Right-hand upright of a robot's bridge. Datum: foot of the inner face, mid-depth; x outward, y back, z up; mm.

- Bolts to the base's side by M6 nuts in slots at z 22 and 97, y 0 and ±40; 5 mm dowels at y ±55, z 58.
- Carries a beam 100 high centred at z 400: M4 threads at y 0 and ±33, z 356.5 and 443.5; dowels at y -16.5, z 356.5 and 443.5.
- Nine leads enter from the base at y 16.5, z 58 and leave to the beam at z 380, through 22 mm bushes.
- Two M4 buffers at y -54, z 394 and 406.
- An M3 belt-tension screw at y -24, z 400, turned from outside.
- A front cover lies on the plane y -60 and fixes at x 22, z 385 and 415; a cap closes the top at z 450, level with the beam.
- Room: x 0 to 35, y up to 65.
- Load: 100 N sideways at the beam.
- 300 a year.

Leads must climb inside the column while long screws pass across it, which calls for a hollow section with ribs in the right places. A 6063 extrusion of 30 × 120 mm gives both. Solid ribs 8 mm wide stand at y 0 and ±33, so the M4 beam screws clamp through metal and do not crush the walls. Between two ribs a cell 25 mm wide takes the 22 mm lead openings.

The M6 heads sit in deep counterbores against 5.5 mm of the inner wall, which keeps the screws short and the outside flat. An 8 mm hole in the outer wall lets a key reach the tension screw.

Sideways bending is the weak direction, with I about 223,000 mm⁴. Over the 253 mm between the upper bolts and the beam, held at both ends, 100 N moves the top 100 × 253³ / (12 × 69,000 × 223,000) = 0.01 mm.

The extrusion is sawn to 450 mm, then drilled on both broad faces, the front edge and the top.

CAD program (build123d, mm):

```python
"""Right column."""

from build123d import *

UP = (0, 0, 1)
FRONT = (0, -1, 0)
LEFT = (-1, 0, 0)
RIGHT = (1, 0, 0)
CUT = Mode.SUBTRACT


def pm(half, about=0):
    return about - half, about + half


def grid(us, vs):
    return [(u, v) for u in us for v in vs]


def row(count, pitch, about=0):
    return [about + pitch * (k - (count - 1) / 2) for k in range(count)]


def shifted(points, du=0, dv=0):
    return [(u + du, v + dv) for u, v in points]


PITCH = {2: 0.4, 3: 0.5, 4: 0.7, 5: 0.8, 6: 1, 8: 1.25}
CLEAR = {2: 2.4, 3: 3.4, 4: 4.5, 5: 5.5, 6: 6.6, 8: 9}
COUNTERBORE = {3: 6, 4: 8, 5: 10, 6: 11}
DOWEL_FLOAT = 1  # the second dowel of each pair enters a slot that is this much longer than wide
FOOT_H = 20
BASE_W, BASE_L = 560, 585
T_SLOTS = (22, 97)
SIDE_MID = 58
COLUMN_T, COLUMN_W, COLUMN_H, COLUMN_WALL = 30, 120, 450, 6
COLUMN_Y = BASE_L - COLUMN_W / 2
COLUMN_BOLTS, COLUMN_DOWELS, COLUMN_RIBS = row(3, 40), pm(55), row(3, 33)
COLUMN_SEAT = 5.5
CAP_SCREWS = grid(pm(9), pm(55))
CABLE_HOLE, CABLE_Y, CABLE_TOP = 22, 16.5, 380
BEAM_H = 100
BEAM_PORT = 43.5
BRIDGE_TOP = FOOT_H + COLUMN_H
BEAM_Z = BRIDGE_TOP - BEAM_H / 2
X_COVER_SCREW = (302, 15)
BEAM_DOWELS = grid(pm(BEAM_PORT), [-10.5])
BED_END = BASE_W / 2
RAIL_SEAT = 7
BED_DEPTH = 33
MGN15 = dict(w=15, h=10, pitch=40, holes=14, block=(42, 32), under=4, top=16, screws=(20, 25), tapped=4)  # MGN15C guide
BLOCK_TOP = RAIL_SEAT + MGN15["top"]
IDLER_PLATE_T = 6
CARRIAGE_T = 8
BUFFER_Z = BLOCK_TOP + CARRIAGE_T / 2
BUFFER_PAIR = grid(pm(6), [BUFFER_Z])  # two buffers side by side at each end of the travel
HOME_Y = -19
HOME_Z = 28
HOME_EARS = grid(pm(4), [-10])
FLAG_POCKET = (7.5, 9)
HOME_SCREWS = [(HOME_Y + u, HOME_Z + v) for u, v in HOME_EARS]
BEAM_WEB_Y = BASE_L - COLUMN_W + BED_DEPTH


def spots(way, level, points, frame=Location()):
    """Places on the face that looks along way; points are its two other coordinates, in the order x, y, z."""
    k = [abs(c) for c in way].index(1)
    return [frame * Location(Plane((*p[:k], level, *p[k:]), z_dir=way)) for p in points]


def contour(points, mode=Mode.ADD):
    """A closed outline in the sketch; a third number rounds that corner."""
    face = Face(Wire.make_polygon([p[:2] for p in points]))
    for u, v, radius in (p for p in points if len(p) == 3):
        face = face.fillet_2d(radius, [face.vertices().sort_by_distance((u, v, 0))[0]])
    add(face, mode=mode)


def both_sides(points):
    return points + [(-p[0], *p[1:]) for p in reversed(points)]


def rect(us, vs, radius=0, mode=Mode.ADD):
    with Locations((sum(us) / 2, sum(vs) / 2)):
        size = abs(us[1] - us[0]), abs(vs[1] - vs[0])
        RectangleRounded(*size, radius, mode=mode) if radius else Rectangle(*size, mode=mode)


def drill(places, d, depth):
    with Locations(*places):
        Cylinder(d / 2, depth, align=(Align.CENTER, Align.CENTER, Align.MAX), mode=CUT)


def lead_in(places, d, size):
    with Locations(*places):
        Cone(d / 2, d / 2 + size, size, align=(Align.CENTER, Align.CENTER, Align.MAX), mode=CUT)


def seat(places, d, depth, lead=0.3):
    """A reamed or bored hole with its lead-in."""
    drill(places, d, depth)
    lead_in(places, d, lead)


def hole_and_slot(places, d, depth, lead=0.3):
    """Seats for a pair of dowels: a reamed hole, and a slot of that width which points at it and takes up the scatter of their distance."""
    first, second = places
    seat([first], d, depth, lead)
    mouth = Plane(second.position, x_dir=second.position - first.position, z_dir=second.z_axis.direction)
    with BuildSketch(mouth) as slot:
        SlotCenterToCenter(DOWEL_FLOAT, d)
    extrude(slot.sketch, amount=-depth, mode=CUT)
    lead_in([mouth.location * Pos(u, 0, 0) for u in pm(DOWEL_FLOAT / 2)], d, lead)
    with BuildSketch(Plane(mouth.origin, x_dir=mouth.y_dir, z_dir=mouth.x_dir)) as flanks:
        contour(both_sides([(d / 2, -lead), (d / 2 + lead, 0)]))
    extrude(flanks.sketch, amount=DOWEL_FLOAT / 2, both=True, mode=CUT)


def tap(places, m, depth):
    """A blind thread, drilled three pitches deeper."""
    drill(places, m, depth)
    drill(places, m - PITCH[m], depth + 3 * PITCH[m])


def counterbore(places, m, depth, sunk):
    drill(places, CLEAR[m], depth)
    drill(places, COUNTERBORE[m], sunk)


def countersink(places, m, depth):
    drill(places, CLEAR[m], depth)
    lead_in(places, CLEAR[m], (2.24 * m - CLEAR[m]) / 2)  # ISO 10642 head


outward = 1

outer, inner = (RIGHT, LEFT)[::outward]
face, middle = outward * COLUMN_T, BEAM_Z - FOOT_H
from_bed = lambda points: [(BEAM_WEB_Y - COLUMN_Y - z, middle - y) for y, z in points]
with BuildPart() as post:
    with BuildSketch():
        rect((0, face), pm(COLUMN_W / 2), 1)
        for side in (-1, 1):
            for near, far in ((4, 29), (37, 50)):
                rect((outward * COLUMN_WALL, face - outward * 5), (side * near, side * far), 1, CUT)
            rect((0, outward * 3), pm(1.5, side * 49), mode=CUT)
    extrude(amount=COLUMN_H)
    counterbore(spots(outer, face, grid(COLUMN_BOLTS, T_SLOTS)), 6, COLUMN_T, COLUMN_T - COLUMN_SEAT)
    countersink(spots(outer, face, grid(COLUMN_RIBS, pm(BEAM_PORT, middle))), 4, COLUMN_T)
    seat(spots(inner, 0, grid(COLUMN_DOWELS, [SIDE_MID])), 5, 9)
    hole_and_slot(spots(inner, 0, from_bed(BEAM_DOWELS)), 5, COLUMN_WALL)
    tap(spots(inner, 0, from_bed(BUFFER_PAIR)), 4, 8)
    if outward < 0:
        drill(spots(inner, 0, from_bed(HOME_SCREWS)), 3, COLUMN_WALL)
        drill(spots(inner, 0, from_bed([(HOME_Y, HOME_Z)])), *FLAG_POCKET)
    else:
        pull = from_bed([(0, -IDLER_PLATE_T / 2)])  # the X belt's tension screw, and the way to its head
        drill(spots(inner, 0, pull), CLEAR[3], COLUMN_WALL)
        drill(spots(outer, face, pull), COUNTERBORE[4], COLUMN_WALL)
        drill(spots(inner, 0, grid([CABLE_Y], (SIDE_MID, CABLE_TOP))), CABLE_HOLE, COLUMN_WALL)
    tap(spots(UP, COLUMN_H, shifted(CAP_SCREWS, face / 2)), 4, 10)
    drill(spots(FRONT, -COLUMN_W / 2, grid([outward * (X_COVER_SCREW[0] - BED_END)], pm(X_COVER_SCREW[1], middle))), 4, 10)

result = post.part
```
